The drive sprocket of a rubber track lies open to the side, above the track's beam. A cover must keep hands and branches out of it, on the left and the right.

- Datum: y rearward from the hull's front, z above the ground, x outward from the machine's middle.
- Three tapped M6 fixing points have their outer faces at x = 368, at y = 400, 600 and 835, all at z = 281. Each is in a steel tab 32 mm wide, which ends at z = 295.
- The beam's top is at z = 262.
- Sprocket axis: y = 740, z = 392. Its teeth reach a radius of 118, and its shaft bolt ends at x = 352.
- The track's guide horns reach x = 362. Their tips run on a circle of radius 90 about the sprocket, then straight to circles of radius 79 about (73, 139) and (940, 139).
- The inner face of the track's band runs 30 mm outside the horn tips, at a radius of 120 about the sprocket. The band reaches x = 408.
- Load: a 200 N push anywhere.
- Mud, stones, washing.
- 600 a year.

A flat plate can do the job, and being flat it fits either side of the machine when turned over. It is laser-cut from 6 mm S235 and powder coated.

The outline follows the track's band from inside. It has a 112 mm radius about the sprocket axis, which leaves 8 mm to the band, then straight edges down to the front and to the rear end at y = 956, with 20 mm to the band at both ends. The plate covers the horns from the side, 6 mm away from them. The lower edge clears the beam by 1 mm, so the plate hangs on its three screws alone, through 6.6 mm holes.

A smaller plate that stays 14 mm within the path of the horn tips, with a 76 mm radius and its rear end at y = 864, doesn't keep hands out. Its edge stops 44 mm short of the band round the sprocket and 94 mm short at the lower rear corner, so a hand can reach bare teeth just where the track runs onto them in forward travel.

A push has its longest lever at the top, 209 mm above the upper ends of the tabs, over which the plate bends. The rear two tabs hold 64 mm of its width, so in a 3 mm plate the stress would be about 200 × 209 / (64 × 3² / 6) = 435 MPa. S235 yields at 235 MPa, so such a plate would stay bent. Its edge would give about 20 mm, and the horns are 6 mm away.

The plate is therefore 6 mm thick, on M6 x 12 screws, and the stress is 200 × 209 / (64 × 6² / 6) = 109 MPa. A push on the edge straight above the rear tab, at z = 451, rests on that tab alone and is worse: 200 × 156 / (32 × 6² / 6) = 163 MPa, still below 235 MPa. The edge then gives about 3 mm, which keeps it off the horns.

The model, in FreeCAD:

```python
"""Sprocket cover. y and z are the brief's; x = 0 is the plate's inner face, which lies at x = 368 on the machine."""

import math
import FreeCAD as App
import Part
from FreeCAD import Vector

CLEAR = {5: 5.5, 6: 6.6, 8: 9, 10: 11, 12: 13.5, 16: 16.3}  # clearance holes
DRIVE_Y, DRIVE_Z = 740, 392
BEAM_Z = (100, 262)
COVER_T = 6
COVER_BOLT_Y = (400, 600, 835)
TAB_HOLE = 19
COVER_BOLT_Z = BEAM_Z[1] + TAB_HOLE
COVER_Y, COVER_FRONT_Z, COVER_R = (330, 956), 337, 112  # its edge stays 8 mm inside the track's band round the sprocket, and 20 mm at both ends


def holes(d, points, reach=12):
    """Round holes that go so far to each side of the plane."""
    return [Part.makeCylinder(d / 2, 2 * reach, Vector(-reach, y, z), Vector(1, 0, 0)) for y, z in points]


def wrap(circles):
    """The line of a band round circles (u, v, r), anticlockwise. An r of 0 is a corner; a circle with a negative r presses on the band's back."""
    following = circles[1:] + circles[:1]
    leaves = [math.atan2(b[1] - a[1], b[0] - a[0]) - math.acos((a[2] - b[2]) / math.dist(a[:2], b[:2])) for a, b in zip(circles, following)]
    on = lambda c, turn: Vector(0, c[0] + c[2] * math.cos(turn), c[1] + c[2] * math.sin(turn))
    edges = []
    for k, (here, there) in enumerate(zip(circles, following)):
        arrives = leaves[k - 1]
        arc = (leaves[k] - arrives) % math.copysign(math.tau, here[2])
        if here[2]:
            edges.append(Part.Arc(on(here, arrives), on(here, arrives + arc / 2), on(here, leaves[k])).toShape())
        edges.append(Part.LineSegment(on(here, leaves[k]), on(there, leaves[k])).toShape())
    return Part.Wire(edges)


low = BEAM_Z[1] + 1
profile = Part.Face(wrap([(COVER_Y[0] + 3, low + 3, 3), (COVER_Y[1] - 3, low + 3, 3), (DRIVE_Y, DRIVE_Z, COVER_R), (COVER_Y[0] + 6, COVER_FRONT_Z - 4, 6)]))
cover = profile.extrude(Vector(COVER_T, 0, 0))
cover = cover.cut(holes(CLEAR[6], [(y, COVER_BOLT_Z) for y in COVER_BOLT_Y]))

result = cover
Part.show(result)
```
